- Closes the back of a reducer on the side of a robot's wrist and keeps its grease in.
- Datum: the reducer's axis and the back face of its steel flange, 360 mm across.
- A spigot of 306 mm diameter stands 15 mm out of that face. An O-ring of 3 mm cord seals round it.
- On a 337 mm circle, 20 M10 cap screws hold the reducer, the first at 0°. Their heads, 16 mm across and 10 mm high, bear on the steel flange and must keep doing so.
- On the same circle are ten M6 threads for this cover, at 9° and every 36° from there.
- Fresh grease must go in and old grease come out without removing the cover.
- It carries no drive load, but moves with the wrist and may be knocked. Splash and dust; 150 a year.

The awkward part is the rim, which shares its circle with 20 screws that must clamp steel on steel. I cut a 30 mm notch round each head, open to the outside. The notches are centred on 349 mm, not 337. That leaves 1 mm beside each head and 2.5 mm of metal to the O-ring's gland. The ten M6 screws stand in the webs between notches.

The rest is a shallow dome, 360 mm across and 44 mm high, with a 12 mm wall in the middle. That is enough for the threads of an M6 grease nipple at the centre and an M14 outlet plug 60 mm from it.

It moves with the wrist, so I take A356 aluminium, about a third of iron's weight. It is sand-cast under a cover core. The joint face, pilot and gland are machined first, in one holding, and then the screw holes from outside.

The model, in CadQuery:

```python
"""Bend cover."""

import cadquery as cq

STOCK = 4  # on cast faces that are machined
LEAD_IN = 0.8
GLAND_WIDTH = 4
GLAND_DEPTH = 2.3
PLUG_D = 14
PLUG_LENGTH = 12
SPIGOT_D = 306
SPIGOT = 15
BOLT_CIRCLE = 337
CHEEK_R = 180

# the casting
profile = cq.Sketch().polygon([
    (SPIGOT_D / 2 - STOCK, -STOCK),
    (CHEEK_R, -STOCK),
    (CHEEK_R - 1, 14),
    (154, 32),
    (108, 44),
    (0, 44),
    (0, 32),
    (110, 32),
    (SPIGOT_D / 2 - STOCK - 1, 20),
    (SPIGOT_D / 2 - STOCK, -STOCK),
])
for x, y, r in [(CHEEK_R - 1, 14, 4), (154, 32, 20), (108, 44, 60), (110, 32, 40), (SPIGOT_D / 2 - STOCK - 1, 20, 4)]:
    profile = profile.vertices(cq.selectors.NearestToPointSelector((x, y, 0))).fillet(r).reset()

cover = cq.Workplane("XZ").placeSketch(profile).revolve(360, (0, 0, 0), (0, 1, 0))

# joint face
cover = cover.cut(cq.Workplane("XY").circle(CHEEK_R + 2).extrude(-(STOCK + 0.5)))

# a pilot bore with a gland for an O-ring at its mouth
r = SPIGOT_D / 2
spigot_seat = (
    cq.Workplane("XZ")
    .polyline([
        (0, 0),
        (r + GLAND_WIDTH, 0),
        (r + GLAND_WIDTH, GLAND_DEPTH),
        (r + LEAD_IN, GLAND_DEPTH),
        (r, GLAND_DEPTH + LEAD_IN),
        (r, SPIGOT + 1),
        (0, SPIGOT + 1),
    ])
    .close()
    .revolve(360, (0, 0, 0), (0, 1, 0))
)
cover = cover.cut(spigot_seat)

# bend cover bolts, M6, into the case's flange
counterbores = cq.Workplane("XY", origin=(0, 0, 12)).polarArray(BOLT_CIRCLE / 2, 9, 360, 10).circle(11 / 2).extrude(16)
holes = cq.Workplane("XY", origin=(0, 0, 12)).polarArray(BOLT_CIRCLE / 2, 9, 360, 10).circle(6.6 / 2).extrude(-13)
cover = cover.cut(counterbores).cut(holes)

# screw notches
notches = cq.Workplane("XY", origin=(0, 0, 30)).polarArray(349 / 2, 0, 360, 20).circle(15).extrude(-30.5)
cover = cover.cut(notches)

# grease nipple, M6, in its seat
nipple = cq.Workplane("XY", origin=(0, 0, 43))
cover = (
    cover.cut(nipple.circle(10).extrude(2))
    .cut(nipple.circle(6 / 2).extrude(-8))
    .cut(nipple.circle(5 / 2).extrude(-13))
)

# the outlet, which is open while new grease drives the old out
outlet = cq.Workplane("XY", origin=(-60, 0, 44)).circle(PLUG_D / 2).extrude(-(PLUG_LENGTH + 3))
cover = cover.cut(outlet)

result = cover
```
